- Covers the light bar on a sweeping robot's flank, which must show as an even band and not as dots.
- It fills a slanted window between two 1.5 mm steel covers. Datum: the window's lower front corner; (rearward, up) in mm.
  - Front edge from (0, 1) to (32, 20), top edge at 20.
  - Rear edge from (282, 0) to (314, 19), bottom edge at 0.
- Behind the covers, flush with their inner faces, lies a steel carrier with a light slot of 250 × 10, centred at (157, 10). The lens is fixed to it.
- The lower cover slides down and off for service, and the lens stays.
- Sun, grit and wiping; 300 a year.

The lens is a flat slanted plate, so it is laser-cut from sheet, with no tool. Opal acrylic spreads the light of the separate diodes and keeps its colour in the sun.

At 2 mm it stands 0.5 mm proud of the 1.5 mm covers, so a cloth wipes its whole face clean. The open gap round it is 1.5 mm deep and still collects grit, which has to be brushed out.

The outline follows the window with a gap: 0.5 mm below, 1 above, and 0.9 to 1.5 at the slanted ends, measured square to the edge. This keeps the lower cover from catching it when it slides down, and takes up the covers' scatter.

The plate is 18.5 mm high and the carrier's slot 10. At least 4 mm of land therefore remain above and below the slot for the adhesive, and more at the ends. No screw holes are needed, which in acrylic would be the first place to crack.

CAD program (CadQuery, mm):

```python
"""Side lens.

y runs rearward and z up, as in the brief, but from the robot's own origin: the brief's datum, the window's lower front corner, lies at y = -332, z = 514.5. x is the thickness.
"""

import cadquery as cq

GAP = 0.5
LIGHT_FRONT, LIGHT_REAR, LIGHT_LOW, LIGHT_HIGH, LIGHT_SKEW = -332, -18, 515, 534, 32

LIGHT_OUTLINE = [(LIGHT_FRONT + 2, LIGHT_LOW), (LIGHT_REAR - LIGHT_SKEW - 1, LIGHT_LOW), (LIGHT_REAR - 2, LIGHT_HIGH - GAP), (LIGHT_FRONT + LIGHT_SKEW + 1, LIGHT_HIGH - GAP)]

result = cq.Workplane("YZ").polyline(LIGHT_OUTLINE).close().extrude(2)
```
